Behind a motor's rear shield, a round sensor board has to be held true over a turning magnet, and 40,000 such holders are needed a year. From the shield's seat, 29.5 mm across with a 24 mm bore, the magnet's hub is 11.8 mm in diameter and ends at z = 9; the board, 27 mm across and 1.6 mm thick, must lie with its underside at z = 11.5, held by two 2.2 mm tapping screws at radius 10.6, 0 and 180 degrees. The shield has M2.5 threads at radius 18, at 0 and 165 degrees, on pads 6.5 mm wide, and a cover closes round everything at radius 22. A steel cup of 29.76 mm bore comes down over the board to z = 8; the shield may reach 100 °C, and loose leads nearby must not touch the hub.

The board should be parted from a hot shield, so the carrier is plastic: PBT-GF30, which keeps its size at 100 °C. It is moulded with its parting line at the seat.

A closed wall round the hub keeps leads away from it. A 2 mm long spigot, 23.84 mm across, centres the carrier in the shield's bore, and a ledge at z = 11.5 with a rim round it centres the board. The board's height over the seat is thus set by one piece.

Two wings, 2 mm thick, take the M2.5 screws. As the threads stand 165 degrees apart, the carrier fits one way only. The board's two screws stand opposite each other, so a plain round board could be screwed on turned by half, and the angle zero with it. A rib therefore runs up inside the wall at 90 degrees, to the top of the rim; at its foot it is 2 mm wide and reaches in to radius 12. The board's designer is asked for a notch in the board's edge at 90 degrees, 2.4 mm wide and 1.8 mm deep. Without it no board lies flat on the ledge, so the notch must be settled before the mould is made. Turned by half, the board lands on the rib with 1.3 mm of its edge and stands askew, 1.6 mm off the ledge on that side. A rib on the ledge alone, which ends at radius 13, would catch only 0.5 mm.

Two bosses run up inside the wall to the ledge, with 1.8 mm pilot holes for the tapping screws, and stay 2.4 mm clear of the hub. Outside, the wall steps in to 29.6 mm at z = 7.6, so the steel cup slides over it and ends 0.4 mm above the step.

The part in CadQuery (millimetres):

```python
"""Encoder carrier. z = 0 is the seat; SEAT_Z, BOARD_Z and SCREEN_FROM are counted from the shield's back, 4 mm below it. It centres the board over the magnet, keeps the leads off the hub, and parts the board from the shield's heat."""

from math import cos, radians, sin, tan
import cadquery as cq

DRAFT_MOULD = 1
LEAD_IN = 0.3
CLEARANCE = {2: 2.4, 2.5: 2.9, 3: 3.4, 4: 4.5}
SEAT_Z = 4
SEAT_BORE = 24
SEAT_PAD = 6.5
WING_R = 18
WING_T = 2
WING_SCREW = 2.5
WING_ANGLES = (0, 165)  # not opposite, so that the carrier fits the shield one way only
CARRIER_D, CARRIER_WALL, CARRIER_SPIGOT, CARRIER_BOSS = 29.6, 2, 2, 4.6
BOARD_D, BOARD_T, BOARD_Z = 27, 1.6, 15.5
BOARD_SCREW_R = 10.6
BOARD_PILOT = 1.8
BOARD_KEY_ANGLE, BOARD_KEY_R, BOARD_KEY_WIDTH = 90, 12, 2  # a rib for the notch in the board's edge, so that the board fits one way only
SCREEN_FROM = 12
SCREEN_TRIM = 0.4  # room over the carrier's shoulder for the trimmed rim


def lean(height, angle):
    return height * tan(radians(angle))


def polar(radius, angle):
    return radius * cos(radians(angle)), radius * sin(radians(angle))


r, ledge, step = CARRIER_D / 2, BOARD_Z - SEAT_Z, SCREEN_FROM - SEAT_Z - SCREEN_TRIM
spigot, bore, inside = SEAT_BORE / 2 - 0.08, SEAT_BORE / 2 - CARRIER_WALL + 0.3, r - CARRIER_WALL
carrier = (
    cq.Workplane("XZ")
    .polyline([
        (bore, -CARRIER_SPIGOT), (spigot - LEAD_IN, -CARRIER_SPIGOT), (spigot, LEAD_IN - CARRIER_SPIGOT), (spigot, 0), (r + 0.5, 0), (r + 0.5 - lean(step, DRAFT_MOULD), step),
        (r, step), (r, step + 2.5), (r - lean(ledge + BOARD_T - step, 2 * DRAFT_MOULD), ledge + BOARD_T), (BOARD_D / 2 + 0.15, ledge + BOARD_T), (BOARD_D / 2 + 0.1, ledge),
        (inside + lean(ledge, DRAFT_MOULD), ledge), (inside, WING_T), (bore, WING_T)])
    .close()
    .revolve(360, (0, 0, 0), (0, 1, 0))
)

wing = (
    cq.Workplane("XY")
    .box(WING_R + SEAT_PAD / 2 - 0.25 - (r - 1), SEAT_PAD, WING_T, centered=(False, True, False))
    .edges("|Z and >X")
    .fillet(2)
    .translate((r - 1, 0, 0))
)
for angle in WING_ANGLES:
    carrier = carrier.union(wing.rotate((0, 0, 0), (0, 0, 1), angle))

boss_section = (
    cq.Sketch()
    .push([(BOARD_SCREW_R + 0.7, 0), (-BOARD_SCREW_R - 0.7, 0)])
    .rect(CARRIER_BOSS + 1.4, CARRIER_BOSS)
    .reset()
    .vertices()
    .fillet(1.6)
)
bosses = cq.Workplane("XY").placeSketch(boss_section).extrude(ledge, taper=DRAFT_MOULD)

# the board's key, up the wall to the top of the rim
key = (
    cq.Workplane("XY", origin=(0, 0, WING_T))
    .transformed(rotate=(0, 0, BOARD_KEY_ANGLE))
    .center(BOARD_KEY_R + CARRIER_WALL / 2, 0)
    .rect(CARRIER_WALL, BOARD_KEY_WIDTH)
    .extrude(ledge + BOARD_T - WING_T, taper=DRAFT_MOULD)
)

result = (
    carrier.union(bosses)
    .union(key)
    .copyWorkplane(cq.Workplane("XY", origin=(0, 0, ledge)))
    .pushPoints([(BOARD_SCREW_R, 0), (-BOARD_SCREW_R, 0)])
    .circle(BOARD_PILOT / 2)
    .cutBlind(WING_T - ledge, taper=0.6 * DRAFT_MOULD)
    .copyWorkplane(cq.Workplane("XY"))
    .pushPoints([polar(WING_R, angle) for angle in WING_ANGLES])
    .circle(CLEARANCE[WING_SCREW] / 2)
    .cutBlind(WING_T)
)
```
